A cleaning robot looks out through slots in the two front corners of its plastic cover. Behind each slot a flat lidar hangs down from the deck. We need a liner that closes the body behind the slot, so that water and dust stay out and nobody sees the inside.

Look at the slot along the corner's diagonal. It is 54 mm high, narrow at the top and about 345 mm wide between its low tips. The cover is 4 mm thick and rounded. The lidar is 58 mm across and upright. Its axis lies about 42 mm behind the cover's inner face, measured on the diagonal, and needs 80 mm free behind it. It comes in from above after the liner is in place.

No fastener may show outside. The liner bears only its own weight and a cleaning cloth. 400 a year.

The liner is a tub about 122 mm deep behind an opening only 54 mm high. Vacuum forming would stretch the sheet far too thin at that ratio, so it is injection moulded in ABS with 3 mm walls, 2.85 mm at the tub's sides.

The tub follows the slot's outline and opens outward by 1° a side, so it leaves the tool along the diagonal. Its rim lies against the curved inner face of the cover and reaches 11 to 13 mm past the slot's long edges. That gives a bonding face without a screw outside.

A hole of 62 mm in the roof lets the 58 mm lidar down with 2 mm to spare all round. Left open, that gap would let water and dust into the body, so a soft rubber ring, 1 mm thick, 54 mm inside and 74 mm outside, is bonded on top of the roof round the hole. Its lip reaches 4 mm in from the hole's edge. The lidar bends it down into the gap on its way in, and the lip still touches all round with the lidar 1 mm off centre. The hole lies across the pull, so the tool needs a slide there, or the hole is drilled. One shape serves both corners.

CAD program (FreeCAD, mm):

```python
"""Front pocket. The origin lies on the inner face of the tub's back wall, on the diagonal and at half the slot's height.
z runs out along the diagonal and meets the cover's inner face at about 122; y is up."""

import math
import FreeCAD as App
import Part
from FreeCAD import Vector

BODY_PLAN = [(0, 0, 3000), (374, 16, 125), (390, 460, 2000), (390, 1165, 2000), (384, 1472, 36), (0, 1478, 3000)]  # left half: x, y, corner radius
SHELL = 4  # wall of the cover
FRONT_SLOT = dict(corner=1, z=296, depth=171, half=171, top=86, lidar=80)
SLOT_H, LIDAR_D, MOULDED_WALL, DRAFT = 54, 58, 3, 1


def outline(corners, grown=0, z=0):
    """A convex wire at height z through the corners (u, v), or (u, v, radius) where one is rounded, grown outwards."""
    arcs = []
    for before, corner, after in zip(corners[-1:] + corners[:-1], corners, corners[1:] + corners[:1]):
        at = Vector(corner[0], corner[1], z)
        come = (at - Vector(before[0], before[1], z)).normalize()
        go = (Vector(after[0], after[1], z) - at).normalize()
        out = (come - go).normalize()
        bend = come.getAngle(go) / 2
        at = at + out * (grown / math.cos(bend))
        radius = corner[2] + grown if len(corner) > 2 else 0
        reach = radius * math.tan(bend)
        middle = at - out * (radius / math.cos(bend) - radius)
        arcs.append((radius, at - come * reach, middle, at + go * reach))

    edges = []
    for (radius, start, middle, end), following in zip(arcs, arcs[1:] + arcs[:1]):
        if radius > 0:
            edges.append(Part.Arc(start, middle, end).toShape())
        edges.append(Part.LineSegment(end, following[1]).toShape())
    return Part.Wire(edges)


def both_sides(half):
    """The corners of a left half, followed by their mirror images."""
    return [*half, *[(-c[0], *c[1:]) for c in half[::-1] if c[0]]]


def prism(corners, grown, start, end):
    """A solid from start to end along z that widens by the draft."""
    widened = grown + (end - start) * math.tan(math.radians(DRAFT))
    return Part.makeLoft([outline(corners, grown, start), outline(corners, widened, end)], True, True)


def slot_plane(slot):
    """The back wall of a corner slot, looking out along the diagonal, with y up."""
    before, corner, after = (Vector(c[0], c[1], slot["z"]) for c in BODY_PLAN[slot["corner"] - 1:slot["corner"] + 2])
    out = ((corner - before).normalize() + (corner - after).normalize()).normalize()
    return App.Placement(corner - out * slot["depth"], App.Rotation(UP.cross(out), UP, out, "ZXY"))


UP = Vector(0, 0, 1)
BACK = Vector(0, 1, 0)


def slot_corners(slot):
    return both_sides([(slot["top"], SLOT_H / 2, 30), (slot["half"] + 12, 12 - SLOT_H / 2, 6), (slot["half"] - 22, -SLOT_H / 2, 40)])


def inside_cover(slot, depth):
    """What lies depth behind the cover's inner face, seen from a corner slot."""
    plan = Part.Face(outline(both_sides(BODY_PLAN), -(SHELL + 0.1 + depth), slot["z"] - 100))
    return plan.extrude(UP * 200).transformed(slot_plane(slot).inverse().toMatrix())


def pocket_room(slot):
    return prism(slot_corners(slot), 0.2, 0, slot["depth"])


def pocket_body(slot):
    """The tub and its rim, before the cover's face and the room are cut from them."""
    rim, top, half = SLOT_H / 2 + 11, slot["top"], slot["half"]
    body = prism(both_sides([(top + 8, rim), (half + 8, 0), (half + 8, -28), (half - 16, -rim)]), 0, -MOULDED_WALL, slot["depth"])
    body = body.cut(inside_cover(slot, MOULDED_WALL))
    tub = prism(slot_corners(slot), MOULDED_WALL, -MOULDED_WALL, slot["depth"])
    return body.fuse(tub).removeSplitter()


slot = FRONT_SLOT

pocket = pocket_body(slot)
pocket = pocket.common(inside_cover(slot, 0))
pocket = pocket.cut(pocket_room(slot))
lidar_hole = Part.makeCylinder((LIDAR_D + 4) / 2, 31, Vector(0, SLOT_H / 2 + 20 - 30, slot["lidar"]), BACK)
pocket = pocket.cut(lidar_hole)  # a rubber ring, bonded on the roof and not drawn, closes the gap round the lidar

result = pocket.removeSplitter()
Part.show(result)
```
